Please design the front half of the skin round a robot's sensor mast. A steel strip inside carries all loads, including people pulling on it.

The strip comes up vertically, 30 mm wide, and bends forward through 70 degrees into a head section 56 mm wide. Measure from that bend, along the head. A lidar of 52 mm diameter hangs from the strip's underside, with its axis 50 mm along. Its wider dome, 59 mm across, begins 28 mm below the strip and must stay outside. Two 4.2 mm holes through the strip, 18 mm along and 22 mm to each side, are there for holding the skins. A back cover, designed separately, closes the mast from above and behind. The skin ends 69 mm below the bend, on top of a front cover. It is wiped with disinfectant. Visible surface; 1,500 a year.

The strip takes the loads, so this is a 2.5 mm ABS skin, moulded in colour to save painting.

I part the mast on its widest line. The shell then widens all the way to its open edge and leaves the mould without slides, although it turns the corner from upright to head. It is 84 mm wide at that edge in the head, and 64 mm at the foot.

The head's under face lies 28 mm below the strip, level with the start of the dome. A 53 mm hole there passes the lidar's body, and the 59 mm dome covers the edge of the hole.

Two bosses rise from the under face to the strip, at its two holes. Long 3.5 mm screws go up through them and through the strip into the back cover, so one pair of screws clamps both skins and none shows on top. The front edges are rounded to 3 mm for wiping and for hands.

The model, in build123d:

```python
"""Mast shell, in the head's coordinates: x runs back along the head, and z up from its under face to the strip at z = 28.

The strip's bend is at x = 5.8, and the brief's distances along the head count forward from there, toward -x.
MAST_XS and MAST_FOOT are in the robot's upright coordinates, in which HEAD places the head.
"""

import functools
import math
from build123d import *

UP = (0, 0, 1)
DOWN = (0, 0, -1)
RIGHT = (0, 1, 0)
SIDES = (-1, 1)
PLAN, SIDE, FRONT = Plane.XY, Plane.XZ, Plane.YZ
SHELL = 2.5
MAST_RISE, MAST_FOOT = 20, 880.5
HEAD = Plane((-277, 0, 925)).rotated((0, MAST_RISE, 0))
LIDAR_U, LIDAR_D, LIDAR_H, HEAD_H, HEAD_SPLIT = -44, 52, 28, 48, 39.5
MAST_SCREW_U = -12
MAST_SCREW_Y = 22
MAST_XS = (-291, -244)
MAST_KNEES = (8, 20)
MAST_EDGE = 3
FOOT_HALVES, KNEE_HALVES, HEAD_TAPER = (19, 32, 20.5), (32, 42, 25.5), 2  # half widths of its front, its widest line and its back; the head narrows toward the nose
NOSE_US, NOSE_RS = (-79, -96, -87), (17, 22, 19)  # the nose at those three levels, and the radii of its corners


def both(half, axis=0):
    """A whole outline from its half, mirrored in the coordinate given."""
    return half + [tuple(-v if k == axis else v for k, v in enumerate(corner)) for corner in half[::-1]]


def cornered(corners, grow=0):
    """The face inside corners (u, v, radius), grown all round."""
    points = [Vector(u, v) for u, v, _ in corners]
    hand = math.copysign(1, sum(a.cross(b).Z for a, b in zip(points, points[1:] + points[:1])))
    turns = []
    for k, point in enumerate(points):
        into, onward = (point - points[k - 1]).normalized(), (points[(k + 1) % len(points)] - point).normalized()
        point += (into + onward).cross(Vector(0, 0, hand)) * grow / (1 + into.dot(onward))
        radius = max(corners[k][2] + grow * math.copysign(1, into.cross(onward).Z * hand), 0) if corners[k][2] else 0
        half = math.acos(into.dot(onward)) / 2
        turns.append((point - into * radius * math.tan(half), point + (onward - into).normalized() * radius * (1 / math.cos(half) - 1), point + onward * radius * math.tan(half)))
    edges = []
    for before, turn in zip(turns[-1:] + turns, turns):
        edges += [Edge.make_line(before[2], turn[0])] if (before[2] - turn[0]).length > 1e-4 else []
        edges += [Edge.make_three_point_arc(*turn)] if (turn[0] - turn[2]).length > 1e-4 else []
    return Face(Wire(edges))


def slab(corners, plane, start, end, grow=0):
    """An outline on a plane, drawn out from start to end along the plane's normal."""
    return Solid.extrude(plane.offset(start) * cornered(corners, grow), plane.z_dir * (end - start))


def seat(point, way=UP, across=None):
    """A place whose z points along way: out of the work, for a screw."""
    return Location(Plane(point, x_dir=across, z_dir=way))


def rod(d, start, end, at=Location(), d_end=None):
    """A cylinder, or a cone, along the z of a place."""
    plane = Plane(at).offset(min(start, end))
    if d_end is None:
        return Solid.make_cylinder(d / 2, abs(end - start), plane)
    return Solid.make_cone(*((d / 2, d_end / 2) if start < end else (d_end / 2, d / 2)), abs(end - start), plane)


def bores(places, d, depth, above=1):
    return [rod(d, -depth, above, at) for at in places]


def in_head(x, z):
    return tuple(HEAD.to_local_coords(Vector(x, 0, z)))[::2]


def back_u(w, depth):
    """In the head's coordinates: where the level w lies that deep under the mast's back."""
    rise = math.radians(MAST_RISE)
    return (MAST_XS[1] - depth - HEAD.origin.X - w * math.sin(rise)) / math.cos(rise)


COVER_DEPTH = HEAD_H - HEAD_SPLIT
KNEE_AXIS = Axis((back_u(HEAD_H - MAST_KNEES[1], MAST_KNEES[1]), 0, HEAD_H - MAST_KNEES[1]), RIGHT)
SHELL_SIDE = [(-200, HEAD_SPLIT, 0), (back_u(HEAD_SPLIT, COVER_DEPTH), HEAD_SPLIT, MAST_KNEES[1] - COVER_DEPTH), (back_u(-200, COVER_DEPTH), -200, 0), (-200, -200, 0)]  # of the seam between shell and cover


def head_ring(w, back, half, nose, radius):
    return (PLAN.offset(w) * cornered(both([(nose, half - HEAD_TAPER, radius), (back, half, 0)], 1))).outer_wire()


def shell_section(front, widest, inset):
    """Across the shell, from (u, w, half width) of its front to a little past its widest line."""
    across = Vector(widest[0] - front[0], 0, widest[1] - front[1])
    plane = Plane((front[0], 0, front[1]), x_dir=RIGHT, z_dir=Vector(RIGHT).cross(across))
    flare = (widest[2] - front[2]) * across.length / (across.length + inset)
    return (plane * cornered(both([(widest[2] - flare - 1.05 * inset, 0, MAST_EDGE - 0.7 * inset), (widest[2] + 0.1 * flare - 1.05 * inset, 1.1 * across.length, 0)]))).outer_wire()


@functools.cache
def shell_form(inset=0):
    """The mast's front shell as a solid; with inset, the room in it, which reaches past the seam and the foot."""
    foot = in_head(MAST_XS[0], MAST_FOOT)
    throat = [(0.3, 0, MAST_KNEES[0]), (*foot, 0), (-200, -100, 0), (-200, 0, 0)]
    inner, outer = [outline.edges().filter_by(GeomType.CIRCLE)[0] for outline in (cornered(throat, inset), cornered(SHELL_SIDE))]
    knee = [shell_section((*tuple(inner @ part)[:2], KNEE_HALVES[0] - 1.5 * part ** 2), (*tuple(outer @ part)[:2], KNEE_HALVES[1]), inset) for part in (0, 0.25, 0.5, 0.75, 1)]
    low = shell_section((*in_head(MAST_XS[0] + 0.74 * inset, MAST_FOOT - inset), FOOT_HALVES[0]), (*in_head(MAST_XS[1] - COVER_DEPTH, MAST_FOOT - inset), FOOT_HALVES[1]), inset)
    levels = [(w, *[pair[0] + (pair[1] - pair[0]) * w / HEAD_SPLIT for pair in (KNEE_HALVES, NOSE_US, NOSE_RS)]) for w in (inset, 1.1 * HEAD_SPLIT)]
    head = Solid.make_loft([head_ring(w, KNEE_AXIS.position.X, half - 1.05 * inset, nose + 1.1 * inset, radius - inset) for w, half, nose, radius in levels], ruled=True)
    head = head.fillet(MAST_EDGE - 0.7 * inset, head.edges().group_by(Axis.Z)[0].sort_by(Axis.X)[:-1]).split(FRONT.offset(LIDAR_U), Keep.BOTTOM)
    with BuildPart() as form:
        add([head, Solid.make_loft([head.faces().sort_by(Axis.X)[-1].outer_wire(), knee[0]], ruled=True), Solid.make_loft(knee), Solid.make_loft([knee[-1], low], ruled=True)])
        add(slab(SHELL_SIDE, SIDE, -60, 60, inset / 2), mode=Mode.INTERSECT)
    return form.part


MAST_SCREWS = [seat((MAST_SCREW_U, side * MAST_SCREW_Y, 0), DOWN) for side in SIDES]

with BuildPart() as shell:
    add(shell_form())
    add(shell_form(SHELL), mode=Mode.SUBTRACT)
    add([rod(8.4, -1, -LIDAR_H, at, 7.6) for at in MAST_SCREWS])
    add([rod(3.9, 1, -LIDAR_H - 1, at, 4.5) for at in MAST_SCREWS] + bores([Pos(LIDAR_U, 0, SHELL)], LIDAR_D + 1, SHELL + 1), mode=Mode.SUBTRACT)

result = shell.part
```
